Two AA cells lie one above the other in a toy's battery well and have to be joined in series at the front wall. Please design the piece that does it.

Take the lower edge of the wall's slot as datum. The slot is 8.2 mm wide and 1.1 mm high, and the wall is 1.4 mm thick. The housing's two halves part at the slot's middle, so the piece is laid in edgewise before they close. The upper cell's plus nub, 5.1 mm across, meets the piece 3.5 mm below the datum and is pushed towards the wall with about 4 N. The lower cell's flat minus end is centred 18 mm below it. Depending on the cell's length, that end stands 2.3 to 3.3 mm from the wall, and it needs at least 1 N of contact force. Cells are tilted in from below, each with its flat end first against its spring. Peaks reach 2.4 A. No fasteners; 50,000 a year.

The plus side needs a firm flat and the minus side a spring, and one strip gives both. Phosphor bronze, 8 × 0.25 mm and nickel plated, conducts and springs. It is sheared and bent in one tool.

A hook with a 2.5 mm outer leg hangs the piece in the slot. A 7 mm flat then runs down the wall, centred on the upper nub. Below it an 11 mm leaf leans out, and its crest meets the middle of the lower cell. The leaf is bent 9° further than it sits, so its free crest stands about 4.4 mm off the wall and still presses on the shortest cell.

The hook holds the flat's upper end, so stiffness is 3 × 110,000 × 0.0104 / (11² × 18) = 1.6 N/mm, or about 1.7 to 3.3 N over the range of cells. At 3.3 N the bend sees 3.3 × 11 / 0.083 = 440 MPa. That needs a spring-hard temper, and its set must be tested. The 3.2 mm lip slopes back towards the wall to guide the tilted cell in. With the leaf free, the lip's end stands 2.9 mm off the wall, so a long cell pushed straight up would catch on it: the instructions must show the tilt.

The part in build123d (millimetres):

```python
"""Bridge contact. Hangs on the well's front wall. The upper cell's plus bears on its flat, and the crest of its leaf on the middle of the lower cell's minus.

Drawn upside down: z = 0 is the lower edge of the wall's slot, +Z points down and -Y into the well; y = 0 is the middle of the hook's outer leg.
The leaf is drawn as it sits, at LEAF_ANGLE. It is made with a bend of LEAF_ANGLE + LEAF_FREE."""

import math
from build123d import *

RIB = 1.4
STRIP_T = 0.25
STRIP_W = 8
STRIP_R = 0.5
BRIDGE_HOOK = 2.5
BRIDGE_FLAT = 7
LEAF_L, LEAF_ANGLE, LEAF_FREE, LIP_L, LIP_ANGLE = 11, 12.5, 9, 3.2, 35      # the bridge's leaf is bent LEAF_FREE further than it sits: about 3 N


def sin(degrees):
    return math.sin(math.radians(degrees))


def cos(degrees):
    return math.cos(math.radians(degrees))


STRIP_SPAN = RIB + 0.1 - 2 * STRIP_R        # flat between the two bends that straddle a wall
BRIDGE_MOVES = [BRIDGE_HOOK, (-90,), STRIP_SPAN, (-90,), BRIDGE_FLAT, (LEAF_ANGLE, LEAF_FREE), LEAF_L, (-LEAF_ANGLE - LIP_ANGLE,), LIP_L]
start = (0, BRIDGE_HOOK)
heading = -90
moves = BRIDGE_MOVES

at, r = Vector(*start), STRIP_R + STRIP_T / 2
ahead = lambda a: Vector(cos(a), sin(a))
with BuildPart() as part:
    with BuildSketch(Plane.YZ):
        with BuildLine():
            ends = [(at, heading)]
            for move in moves:
                if isinstance(move, tuple):
                    turn = math.copysign(90, move[0])
                    centre = at + ahead(heading + turn) * r
                    for side in (STRIP_R, STRIP_R + STRIP_T):
                        ThreePointArc(*[centre + ahead(heading - turn + move[0] * k / 2) * side for k in range(3)])
                    heading += move[0]
                    at = centre + ahead(heading - turn) * r
                else:
                    for s in (90, -90):
                        Line(at + ahead(heading + s) * STRIP_T / 2, at + ahead(heading + s) * STRIP_T / 2 + ahead(heading) * move)
                    at += ahead(heading) * move
            for point, a in (*ends, (at, heading)):
                Line(point + ahead(a + 90) * STRIP_T / 2, point + ahead(a - 90) * STRIP_T / 2)
        make_face()
    extrude(amount=STRIP_W / 2, both=True)

result = part.part
```
